Design the front half of the housing round a bottle-top pump's drive, for 3,000 pumps a year, splashed with reagents, wiped with 70% ethanol and warmed to 60 °C inside. Heights count from the valve block's top: a 40 mm nut ends at 6 mm, a 29.5 mm sleeve rises through the floor, a 28 mm square motor fills 103 to 133 mm, the drive screw reaches 144.8 mm, and a shelf hangs at 207 mm. The rear half meets it in the plane of the axis with a 1.5 mm high inner lip, and 2.9 mm screws come from behind at 53 mm, ±6.3 mm, through lugs ending 3.5 mm before the axis, and at 137 mm, ±9 mm. A 1.2 mm thick curved window, 14.4 to 47 mm high and reaching 70° to each side, lies flush on six 1.4 mm pegs at (0, 16), (0, 45), (±16.3, 45) and (±12.6, 24.4).

Splashes from above and a warm motor inside set the terms. PC-ABS stays stiff at 60 °C, and moulding gives the curved skin, bosses and window seat in one piece with a 2.2 mm wall.

The roof slopes 12° to the front and belongs wholly to this half, so no seam crosses the top. The body widens from 39 mm at the foot to about 43 mm at the roof. Its foot is at 6.7 mm, 0.7 mm clear of the nut, with an opening of 14.9 mm radius for the sleeve.

The window's recess is 1.2 mm deep. The 1 mm of wall left behind it forms a ledge about 2 mm wide, with 1.7 mm holes for the pegs.

The lower screw bosses stop 3.5 mm before the axis, where they clamp the lugs; the upper ones end at the seam. Along the seam, the inside is cut back 1.7 mm to take the rear half's lip, and the outer 1.1 mm covers it.

The part in CadQuery (millimetres):

```python
"""Front shell."""

import math
import cadquery as cq

DRAFT, WALL = 0.6, 2.2
PILOT_D = 2.3
BOSS_D = 6.2
LUG_FRONT = -3.5
SECTIONS = [(6, 19.5, 0.55), (154, 21.7, 0.72)]  # z, half width, fullness (0.55 is a circle)
HOUSING_FOOT, HOUSING_TOP, ROOF_SLOPE, SLEEVE_CLEAR_R = 6.7, 148.3, 12, 14.9
HOUSING_SCREWS = [(6.3, 53, LUG_FRONT, 13.2), (9, 137, 0, 16)]  # x, z, y of the front boss, y of the head
WINDOW_T = 1.2
WINDOW_R = 2.5
LEDGE = 1.8
WINDOW_EDGE = [(70, 47), (64, 35), (47, 23), (25, 16.3), (0, 14)]  # degrees from the front, z
PEG_D, PEGS = 1.4, [(0, 45), (0, 16), (-16.3, 45), (16.3, 45), (-12.6, 24.4), (12.6, 24.4)]

ROOF = cq.Plane(
    origin=(0, 0, HOUSING_TOP),
    xDir=(1, 0, 0),
    normal=(0, -math.sin(math.radians(ROOF_SLOPE)), math.cos(math.radians(ROOF_SLOPE))),
)


def above_roof(inset):
    """Everything above the sloping roof, or above a plane inset under it."""
    return cq.Workplane(ROOF).workplane(offset=-inset).rect(300, 300).extrude(100)


def housing_body(inset):
    """Round at the foot and fuller toward the sloping roof, with draft to both sides of the seam."""
    wires = []
    for z, half, fullness in SECTIONS:
        a = half - inset
        b, c, d = a - 0.25, fullness * a, fullness * a + 0.25
        wires.append(
            cq.Workplane("XY", origin=(0, 0, z))
            .bezier([(a, 0), (b, c), (d, a), (0, a)])
            .bezier([(0, a), (-d, a), (-b, c), (-a, 0)])
            .bezier([(-a, 0), (-b, -c), (-d, -a), (0, -a)])
            .bezier([(0, -a), (d, -a), (b, -c), (a, 0)])
            .close()
            .val()
        )
    body = cq.Workplane(obj=cq.Solid.makeLoft(wires, True)).cut(above_roof(inset))
    if not inset:
        body = body.faces(">Z").edges().fillet(1.8)
    foot = HOUSING_FOOT + inset
    below = (
        cq.Workplane("YZ")
        .polyline([(-25, 0), (25, 0), (25, foot + 0.3), (0, foot), (-25, foot + 0.3)])
        .close()
        .extrude(25, both=True)
    )
    return body.cut(below)


def window_wedge(inset):
    """The window's shield shape, fanning out from the pump's axis."""
    rise = (1, 0, -0.6, -0.9, -1)
    wires = []
    for far in (3, 24):
        half = [
            (far * math.tan(math.radians(angle * (1 - inset / 22))), z - inset * k)
            for (angle, z), k in zip(WINDOW_EDGE, rise)
        ]
        x, top = half[0]
        half[0] = (0.98 * x, top - WINDOW_R)
        wires.append(
            cq.Workplane("XZ", origin=(0, -far, 0))
            .spline(half + [(-px, pz) for px, pz in half[-2::-1]])
            .bezier([(-0.98 * x, top - WINDOW_R), (-x, top), (-0.75 * x, top)])
            .lineTo(0.75 * x, top)
            .bezier([(0.75 * x, top), (x, top), (0.98 * x, top - WINDOW_R)])
            .close()
            .val()
        )
    return cq.Workplane(obj=cq.Solid.makeLoft(wires, True))


def behind_seam(under_roof=WALL):
    """The rear shell's share of the housing; the roof belongs to the front shell."""
    return cq.Workplane("XY").box(200, 100, 400).translate((0, 50, 0)).cut(above_roof(under_roof))


def housing():
    sleeve = cq.Workplane("XY").circle(SLEEVE_CLEAR_R).extrude(HOUSING_FOOT + 2 * WALL)
    return housing_body(0).cut(housing_body(WALL)).cut(sleeve)


def seam_lips(outer, inner, front, back, spare=0.0):
    """A strip along each seam, from outer to inner under the skin."""
    (z0, a0, _), (z1, a1, _) = SECTIONS
    ends = [(a0 + (a1 - a0) * (z - z0) / (z1 - z0), z) for z in (12 - spare, 142 + spare)]
    return (
        cq.Workplane("XZ", origin=(0, back, 0))
        .polyline([(a - outer, z) for a, z in ends] + [(a - inner, z) for a, z in ends[::-1]])
        .close()
        .extrude(front + back)
        .mirror("YZ", union=True)
    )


def pegs(d):
    return cq.Workplane("XZ").pushPoints(PEGS).circle(d / 2).extrude(25)


window_seat = housing_body(WINDOW_T)

result = (
    housing()
    .cut(behind_seam())
    .cut(seam_lips(1.1, 3, 1.7, 1, 0.3))
    .cut(window_wedge(-0.2).cut(window_seat))
    .cut(window_wedge(LEDGE).cut(pegs(PEG_D + 2)))
    .cut(pegs(PEG_D + 0.3))
)

for x, z, face, _ in HOUSING_SCREWS:
    places = [(-x, z), (x, z)]
    bosses = (
        cq.Workplane("XZ", origin=(0, face, 0))
        .pushPoints(places)
        .circle(BOSS_D / 2)
        .extrude(25, taper=-DRAFT)
    )
    pilots = (
        cq.Workplane("XZ", origin=(0, face, 0))
        .pushPoints(places)
        .circle((PILOT_D + 0.1) / 2)
        .extrude(25, taper=DRAFT)
    )
    result = result.union(bosses.cut(pilots).intersect(window_seat))
```
